Lower hull of a 400 mm drifting buoy. Heights are from the floor, on the upright axis.
- Top ring: a groove 3.7 mm wide, 395 mm mean diameter, opens downward at 230 and ends at 242.1. The joint is permanent and watertight.
- Keel fitting: 64 mm head sealing from below at 7.5; shoulder 35.8 mm across, 4 mm high. Ballast rests inside at 11.5.
- Probe: axis through the point at height 185, 56° from straight down. Its face seals from outside, 152 mm from that point; hexagon 37 mm over corners, shoulder 15.8 x 4 mm, tip at 171 mm. Flat ground must not touch the tip. Inside, a 58 mm cap needs a flat.
- The bottom rolls on a 185 mm radius.
- Outside diameter at most 410 mm.
- 500 N downward through the ballast; 2 m of seawater; sun.
- 200 a year; tooling for the whole buoy 15,000 euros.

At 200 a year within that tooling budget, I vacuum form the bowl from ABS sheet. A hollow tool shapes the outside, so both sealing seats are formed against it. Sheet of 15 mm gives a 6.3 mm mean wall. Bare ABS turns brittle in the sun, so plain sheet would miss that need. I therefore choose sheet with a 1 mm co-extruded ASA skin within its 15 mm, laid toward the tool; forming leaves about 1 x 6.3 / 15 = 0.4 mm of it outside. Facing the ports from inside spares this skin, and the top ring shades the edge, where it is cut.

The flank has 1.5° of draft. The probe sits in a dimple with a flat floor 42 mm across and 30° walls. Its steepest wall still releases upward, with 90 - 56 - 30 = 4° to spare. Radii of 15 mm ease the sheet round floor and rim.

Formed walls vary, so I mill wherever something fits. The ports are faced from inside to 4 mm, over 100 mm at the keel and 61 mm at the probe, to match the steel shoulders. Their holes are 36 and 16 mm. The top edge is cut on both sides to 3.5 mm over 12.5 mm, which leaves 0.1 mm of cement on each flank.

Two metres of water stress a round wall, even at 4 mm, by 0.02 x 185 / (2 x 4) = 0.5 MPa. The faced ports are flat, so they bend. The larger, taken as a 100 mm disc held at its edge and without the ballast's support, sees 0.75 x 0.02 x 50² / 4² = 2.3 MPa, far below the 40 MPa or so at which ABS yields.

CAD program (FreeCAD, mm):

```python
"""Bowl."""

import math
import FreeCAD as App
import Part
from FreeCAD import Vector

LEAD_IN = 0.5
BALL_D = 400
BOTTOM_R = 185
FLANK_R = 280
BOWL_H = 242
BOWL_DRAFT = 1.5
BOWL_WALL = 6.3  # the mean that 15 mm sheet gives in this draw: ABS, with about 0.4 of ASA skin outside
KEEL_SEAT_Z = 7.5  # flat at the pole
PROBE_ANGLE = 56  # from the pole, toward -x
PROBE_SEAT_R = 152  # floor of the dimple that guards the probe, from the bottom's centre
DIMPLE_D, DIMPLE_SLOPE, DIMPLE_FLOOR_R, DIMPLE_RIM_R = 50, 30, 15, 15
SEAT_T = 4
FACE_CORNER_R = 2
KEEL_HOLE_D, KEEL_FACE_D = 36, 100
PROBE_HOLE_D, PROBE_FACE_D = 16, 68
LAP_D = 395
LAP_T = 3.5
LAP_H = 12.5
FLANK_CENTRE = Vector(BALL_D / 2 - FLANK_R, 0, BOTTOM_R + math.sqrt((FLANK_R - BOTTOM_R) ** 2 - (FLANK_R - BALL_D / 2) ** 2))
AT_PROBE = (App.Placement(Vector(0, 0, BOTTOM_R), App.Rotation(Vector(0, 1, 0), PROBE_ANGLE))
            * App.Placement(Vector(0, 0, -PROBE_SEAT_R), App.Rotation()))  # on the outer seat, z inward


def dimple(inset):
    """The hollow round the probe, inset from the bowl's outer face; its floor is z = inset."""
    floor_r = DIMPLE_D / 2 + inset * math.tan(math.radians(DIMPLE_SLOPE / 2))
    depth = 2 * (BOTTOM_R - PROBE_SEAT_R)
    hollow = Part.makeCone(floor_r + depth / math.tan(math.radians(DIMPLE_SLOPE)), floor_r, depth,
                           Vector(0, 0, inset - depth))
    floor_edges = [e for e in hollow.Edges if e.CenterOfMass.z > inset - 0.01]
    return hollow.makeFillet(DIMPLE_FLOOR_R + inset, floor_edges)


def short_arc(centre, radius, start, end):
    middle = centre + ((start - centre) + (end - centre)).normalize() * radius
    return Part.Arc(start, middle, end).toShape()


def bowl_form(inset, top):
    """The solid bowl, inset from its outer face, up to the height top."""
    bottom_centre = Vector(0, 0, BOTTOM_R)
    bottom_r, flank_r, seat_z = BOTTOM_R - inset, FLANK_R - inset, KEEL_SEAT_Z + inset
    draft = math.radians(BOWL_DRAFT)
    seat = Vector(math.sqrt(bottom_r ** 2 - (BOTTOM_R - seat_z) ** 2), 0, seat_z)
    knee = bottom_centre + (bottom_centre - FLANK_CENTRE).normalize() * bottom_r
    shoulder = FLANK_CENTRE + Vector(math.cos(draft), 0, -math.sin(draft)) * flank_r
    edge = Vector(shoulder.x + (top - shoulder.z) * math.tan(draft), 0, top)
    half_turn = App.Placement(Vector(0, 0, 0), App.Rotation(Vector(0, 0, 1), 180))
    hollow = dimple(inset).transformed((AT_PROBE * half_turn).toMatrix())
    profile = Part.Wire([
        short_arc(bottom_centre, bottom_r, seat, knee),
        short_arc(FLANK_CENTRE, flank_r, knee, shoulder),
        Part.makeLine(shoulder, edge),
        Part.makeLine(edge, Vector(0, 0, top)),
        Part.makeLine(Vector(0, 0, top), Vector(0, 0, seat_z)),
        Part.makeLine(Vector(0, 0, seat_z), seat),
    ])
    form = Part.Face(profile).revolve(Vector(0, 0, 0), Vector(0, 0, 1), 360)
    form = form.cut(hollow)
    # the dimple's rim: its ends all lie well outside the floor, yet near the probe
    rim = [e for e in form.Edges
           if all(DIMPLE_D < v.Point.distanceToPoint(AT_PROBE.Base) < 2 * DIMPLE_D for v in e.Vertexes)]
    return form.makeFillet(DIMPLE_RIM_R - inset, rim)


def spot_face(d):
    cut = Part.makeCylinder(d / 2, BOWL_WALL)
    return cut.makeFillet(FACE_CORNER_R, [e for e in cut.Edges if e.CenterOfMass.z < 0.01])


outside, inside = bowl_form(0, BOWL_H), bowl_form(BOWL_WALL, BOWL_H + 1)
ports = [
    (App.Placement(Vector(0, 0, KEEL_SEAT_Z), App.Rotation()), KEEL_HOLE_D, spot_face(KEEL_FACE_D)),
    (AT_PROBE, PROBE_HOLE_D, spot_face(PROBE_FACE_D)),
]
bowl = outside.cut(inside)

# lap at the top edge, cut from both sides of the wall
lap_base = Vector(0, 0, BOWL_H - LAP_H)
lap_inside = Part.makeCylinder((LAP_D - LAP_T) / 2, LAP_H, lap_base)
lap_outside = Part.makeCylinder((LAP_D + 3 * BOWL_WALL) / 2, LAP_H, lap_base).cut(
    Part.makeCylinder((LAP_D + LAP_T) / 2, LAP_H, lap_base))
bowl = bowl.cut(lap_inside).cut(lap_outside)
bowl = bowl.makeChamfer(LEAD_IN, [e for e in bowl.Edges if e.CenterOfMass.z > BOWL_H - 0.01])

for seat, hole_d, face in ports:
    at_face = (seat * App.Placement(Vector(0, 0, SEAT_T), App.Rotation())).toMatrix()
    hole = Part.makeCylinder(hole_d / 2, BOWL_WALL, Vector(0, 0, -BOWL_WALL))
    bowl = bowl.cut(face.transformed(at_face))
    bowl = bowl.cut(hole.transformed(at_face))

result = bowl
Part.show(result)
```
